This piece closes the underside of a robot arm's cast aluminium base and carries two circuit boards inside it. The base stands on a flat pedestal.

Datum: the base's vertical axis, x forward.
- Recess in the base: 6 mm deep from the pedestal's face; a circle of radius 108.5 mm joined to a tail 125 mm wide that ends at x = −178.5, with 9 mm corners.
- M4 threads in its floor: ten at radius 103, at ±15°, ±45°, ±75°, ±105° and ±135°; the rest at (−112, ±57), (−162, ±57) and (−173, ±25).
- A sponge ring, 2 mm thick, in a groove 1.4 mm deep, inside the line of threads.
- Boards, 7 mm above the recess's floor, with M3 holes at (−19, ±46), (69, ±46), (−33, 66) and (−7, 66).
- Nothing may touch the pedestal.
- IP65 against coating powder.
- 200 a year.

The plate has to seal, carry two light boards and stay inside a 6 mm recess. A flat laser-cut sheet of 5052 aluminium does that without tooling.

Three millimetres is the useful thickness. An M4 button head adds 2.2 mm, so 0.8 mm is left above the pedestal. The outline follows the recess with 0.5 mm clearance all round.

Sixteen 4.5 mm holes match the threads. They lie 5 mm from the edge, outside the sponge, so no screw hole leads into the base. The plate is pulled down metal on metal, and the groove alone sets the sponge's squeeze, from 2 to 1.4 mm.

Six 4.2 mm holes take pressed standoffs, 10 mm long. They start flush with the underside and so hold the boards 7 mm above the plate. These holes are reamed after cutting, since a laser edge is too rough for a press fit. They go right through, so the standoffs' threads need sealant.

The model, in FreeCAD:

```python
"""Bottom plate."""

import math
import FreeCAD as App
import Part
from FreeCAD import Vector

CLEAR = {3: 3.4, 4: 4.5, 5: 5.5, 6: 6.6, 8: 9, 10: 11}


def ring(pcd, count, first=0, centre=(0, 0)):
    return [(centre[0] + pcd / 2 * math.cos(a), centre[1] + pcd / 2 * math.sin(a)) for a in (math.radians(first + 360 * k / count) for k in range(count))]


def both(points):
    """The points and their mirror images in the second coordinate."""
    return [(a, side * b) for a, b in points for side in (1, -1)]


def facing(level, points):
    """A pattern of holes or screws at that level of Z."""
    return [Vector(x, y, level) for x, y in points]


FLOOR_Z = 6
FLOOR_T = 3
FLOOR_SIZE = (108, 62, 178)
FLOOR_EDGE = 5
FLOOR_SCREWS = facing(FLOOR_Z, both(ring(2 * (FLOOR_SIZE[0] - FLOOR_EDGE), 12, 15)[:5] + [(x, FLOOR_SIZE[1] - FLOOR_EDGE) for x in (-112, -162)] + [(FLOOR_EDGE - FLOOR_SIZE[2], 25)]))
BOARD_AT = (25, 0)
STANDOFF = (4.2, 10)
BOARD_Z = FLOOR_Z - FLOOR_T + STANDOFF[1]
MEMORY_AT = (-20, 66)
BOARD_HOLES, MEMORY_HOLES = both([(-44, 46), (44, 46)]), [(-13, 0), (13, 0)]
BOARD_POSTS = facing(BOARD_Z, [(at[0] + x, at[1] + y) for at, holes in ((BOARD_AT, BOARD_HOLES), (MEMORY_AT, MEMORY_HOLES)) for x, y in holes])


def drilled(shape, places, d, depth):
    """Cuts plain holes, or threads that go right through."""
    return shape.cut([Part.makeCylinder(d / 2, depth, p - Vector(0, 0, depth)) for p in places])


def keyhole():
    """Outline of the bottom plate."""
    r, half, tail = FLOOR_SIZE
    fillet = 9
    diagonal = fillet * math.sqrt(0.5)
    corner = Vector(fillet - tail, half - fillet, 0)
    corner_end = corner + Vector(0, fillet, 0)
    # the fillet between the tail and the disc touches both from outside
    neck = Vector(-math.sqrt((r + fillet) ** 2 - (half + fillet) ** 2), half + fillet, 0)
    neck_start = neck - Vector(0, fillet, 0)
    neck_end = neck * (r / (r + fillet))
    towards = (neck_start - neck) + (neck_end - neck)
    neck_mid = neck + towards * (fillet / towards.Length)
    upper = [
        [corner + Vector(-fillet, 0, 0), corner + Vector(-diagonal, diagonal, 0), corner_end],
        [corner_end, neck_start],
        [neck_start, neck_mid, neck_end],
    ]
    lower = [[Vector(p.x, -p.y, 0) for p in reversed(points)] for points in reversed(upper)]
    disc = [neck_end, Vector(r, 0, 0), lower[0][0]]
    end = [lower[-1][-1], upper[0][0]]
    edges = [(Part.Arc if len(points) == 3 else Part.LineSegment)(*points).toShape() for points in upper + [disc] + lower + [end]]
    return Part.Face(Part.Wire(edges))


bottom = keyhole().translated(Vector(0, 0, FLOOR_Z - FLOOR_T)).extrude(Vector(0, 0, FLOOR_T))
bottom = drilled(bottom, FLOOR_SCREWS, CLEAR[4], FLOOR_T)
bottom = drilled(bottom, BOARD_POSTS, *STANDOFF)

result = bottom
Part.show(result)
```
